This is the lower half of a frame that holds a 60 x 35 x 2 mm solar panel on a toy rover. The datum is the middle of the tilt axis, which runs along the 60 mm side in the plane where the halves meet. The upper half is 63 x 42 and has four pegs for 1.6 mm holes, 2.2 long, at 24 along the axis and 19.2 across it, either side; the halves may shrink unlike. The panel's back must lie 0.5 mm above the joint.

The frame pivots in 5 mm bores in two supports, whose faces are 31.7 mm either side. The left pivot should hold its setting and the right one run free. The upper half's share of the left pivot starts 0.25 mm above the joint, so that it can spring. Recesses in the supports, 1.4 mm deep and reaching 4.2 mm back from the axis, stop a 1.2 mm thick key at level and at 60 degrees. Two 0.7 mm wires, already soldered at both ends, leave underneath in the left half. A child snaps it shut. 100,000 a year.

The wires decide one feature at once: with both ends soldered, they can't be threaded. A 2.6 mm hole in the floor opens into a 1.2 mm slit that runs out through the left side, so the lead is laid in.

The rest is an ABS tray, 3.5 mm deep with a 1.05 mm floor. Four ribs, 1.1 mm thick, rise to 0.5 mm above the joint and carry the panel, which leaves room under it for the wires. The upper half's pegs go into slots, 1.6 mm wide and 0.3 longer, that point at the frame's middle, so unequal shrinkage doesn't jam them.

Each end carries half a pivot. The left one is for a 5 mm hole, with crush ribs along its length for friction, and the upper half's spring keeps them pressed to the bore as they wear; the right one is 4.8 mm and plain. Beside each is a key, 3.8 mm long and 1.2 thick, that meets the supports' stops. With the pivots split at the joint, the whole piece draws straight up and down in the mould.

The model, in FreeCAD:

```python
"""Frame bottom."""

import math
import FreeCAD as App
import Part
from FreeCAD import Vector

WALL = 1.0  # thin, as a solar drive has little to spare
FLOOR = 1.05
FIRM = 1.1
PEG_PLAY, RIB_GRIP = 0.06, 0.1  # what the child presses: its core is so much under its hole, and the lands of four crush ribs so much over it
CRUSH_H, CRUSH_W = (PEG_PLAY + RIB_GRIP) / 2, 0.15  # a rib's height and its land
SLOT_TRAVEL = 0.3  # where three pegs or more join two mouldings, their holes are so much longer than wide and point at one centre: the two may shrink unlike
PLAY = 0.2  # a running fit in mouldings
LEAD_IN = 0.3
PEG_L = 2.2
POST_D = 3.6
LEAD_Y = -16.5
LEAD_NOTCH = (2.6, 1.8)
PANEL_T = 2
FRAME = (42, 63)
FRAME_T = 3.5
FRAME_R = 2
FRAME_PINS, FRAME_PIN_D, LEAD_HOLE = [(x, y) for x in (-19.2, 19.2) for y in (-24, 24)], 1.6, (-5, LEAD_Y)
FRAME_CENTRE = (0, 0)  # the slots for the frame's pegs point at it, and keep the halves of each pivot in line
LEAD_SLIT = 1.2  # panel and motor come wired together: the lead is laid in from the side, behind the left support
FRAME_RIBS, FRAME_RIB_L, PANEL_Z = [(x, y) for x in (-14, 14) for y in (-22, 22)], 6, FRAME_T - WALL - PANEL_T
PIVOT_D = 5
PIVOT_Y = 34.7
TILT_KEY = (3.8, 1.2, 1.4)
X, Z = Vector(1, 0, 0), Vector(0, 0, 1)


def bearing(a, b):
    return math.degrees(math.atan2(b[1] - a[1], b[0] - a[0]))


def rounded(centres, radius, z=0):
    """A closed wire of equal arcs about the centres, counterclockwise from +x, joined by lines."""
    turn = 2 * math.pi / len(centres)
    arcs = [Part.ArcOfCircle(Part.Circle(Vector(x, y, z), Z, radius), i * turn, (i + 1) * turn)
            for i, (x, y) in enumerate(centres)]
    edges = []
    for arc, following in zip(arcs, arcs[1:] + arcs[:1]):
        edges += [arc.toShape(), Part.makeLine(arc.EndPoint, following.StartPoint)]
    return Part.Wire(edges)


def rounded_rectangle(length, width, radius, z=0):
    x, y = length / 2 - radius, width / 2 - radius
    return rounded([(x, y), (-x, y), (-x, -y), (x, -y)], radius, z)


def slot(width, z=0):
    """A short slot along y."""
    return rounded([(0, SLOT_TRAVEL / 2), (0, -SLOT_TRAVEL / 2)], width / 2, z)


def peg_core(r, length, root):
    """A peg along z with a lead-in; root is how far it starts below z = 0."""
    shank = Part.makeCylinder(r, root + length - LEAD_IN, Vector(0, 0, -root))
    return shank.fuse(Part.makeCone(r, r - LEAD_IN, LEAD_IN, Vector(0, 0, length - LEAD_IN)))


def crush_ribs(hole, length, root):
    """Four crush ribs for a peg along z; their lands lie on one circle and taper off at the end."""
    r, over = (hole - PEG_PLAY) / 2, hole / 2 + RIB_GRIP
    end = length - LEAD_IN - 0.05
    top, tip = r + CRUSH_H, r - CRUSH_H / 2
    taper = 0.45 * (top - tip) / (over - tip)
    envelope = Part.makeCylinder(top, root + end - taper, Vector(0, 0, -root))
    envelope = envelope.fuse(Part.makeCone(top, tip, taper, Vector(0, 0, end - taper)))
    inner, outer = r - 2 * CRUSH_H, r + 1.25 * CRUSH_H
    section = Part.makePolygon([
        Vector(inner, -CRUSH_W, -root),
        Vector(outer, -CRUSH_W / 2, -root),
        Vector(outer, CRUSH_W / 2, -root),
        Vector(inner, CRUSH_W, -root),
        Vector(inner, -CRUSH_W, -root),
    ])
    rib = Part.Face(section).extrude(Vector(0, 0, root + end))
    return [rib.rotated(Vector(), Z, angle).common(envelope) for angle in (0, 90, 180, 270)]


# the left pivot holds the setting, the right one runs
length = PIVOT_Y - FRAME[1] / 2
left_pivot = peg_core((PIVOT_D - PEG_PLAY) / 2, length, 0.6).multiFuse(crush_ribs(PIVOT_D, length, 0.6))
left_pivot.Placement = App.Placement(Vector(0, -FRAME[1] / 2, 0), App.Rotation(X, 90))
right_pivot = peg_core((PIVOT_D - PLAY) / 2, length, 0.6)
right_pivot.Placement = App.Placement(Vector(0, FRAME[1] / 2, 0), App.Rotation(X, -90))
lower_half = Part.makeBox(2 * FRAME[0], 2 * FRAME[1], FRAME_T, Vector(-FRAME[0], -FRAME[1], -FRAME_T))

inset = FRAME_T * math.tan(math.radians(1))
frame = Part.makeLoft([
    rounded_rectangle(FRAME[0] - 2 * inset, FRAME[1] - 2 * inset, FRAME_R - inset, -FRAME_T),
    rounded_rectangle(*FRAME, FRAME_R),
], True, True)
frame = frame.makeFillet(0.5, [e for e in frame.Edges if e.BoundBox.ZMax < -FRAME_T + 0.01])
frame = frame.multiFuse([left_pivot.common(lower_half), right_pivot.common(lower_half)]).removeSplitter()

depth = FRAME_T - FLOOR
tray = Part.Face(rounded_rectangle(FRAME[0] - 2 * FIRM, FRAME[1] - 2 * FIRM, FRAME_R - FIRM, -depth))
tray = tray.extrude(Vector(0, 0, depth))
for x, y in FRAME_PINS:
    tray = tray.cut(Part.makeCylinder(POST_D / 2, depth, Vector(x, y, -depth)))
frame = frame.cut(tray)

# the panel lies on these
frame = frame.multiFuse([
    Part.makeBox(FIRM, FRAME_RIB_L, depth + PANEL_Z, Vector(x - FIRM / 2, y - FRAME_RIB_L / 2, -depth))
    for x, y in FRAME_RIBS
])

pin_slot = Part.Face(slot(FRAME_PIN_D, -PEG_L - 0.3)).extrude(Vector(0, 0, PEG_L + 0.3))
slot_mouth = Part.makeLoft([slot(FRAME_PIN_D, -LEAD_IN), slot(FRAME_PIN_D + 2 * LEAD_IN)], True, True)
for place in FRAME_PINS:
    for tool in (pin_slot, slot_mouth):
        turned = tool.rotated(Vector(), Z, bearing(place, FRAME_CENTRE) - 90)
        frame = frame.cut(turned.translated(Vector(*place, 0)))

r = LEAD_NOTCH[0] / 2
bore = Part.makeCone(r + LEAD_IN, r, LEAD_IN)
bore = bore.fuse(Part.makeCylinder(r, FLOOR - LEAD_IN, Vector(0, 0, LEAD_IN)))
bore.Placement = App.Placement(Vector(*LEAD_HOLE, -FRAME_T), App.Rotation(Z, -90))  # its seam lies in the slit
frame = frame.cut(bore)
frame = frame.cut(Part.makeBox(LEAD_SLIT, FRAME[1] + LEAD_Y, FRAME_T,
                               Vector(LEAD_HOLE[0] - LEAD_SLIT / 2, -FRAME[1], -FRAME_T)))

reach, thick, length = TILT_KEY
key_y = FRAME[1] / 2 - 0.6
frame = frame.multiFuse([
    Part.makeBox(reach, length + 0.6, thick, Vector(0, y, -thick))
    for y in (key_y, -key_y - length - 0.6)
])

result = frame.removeSplitter()
Part.show(result)
```
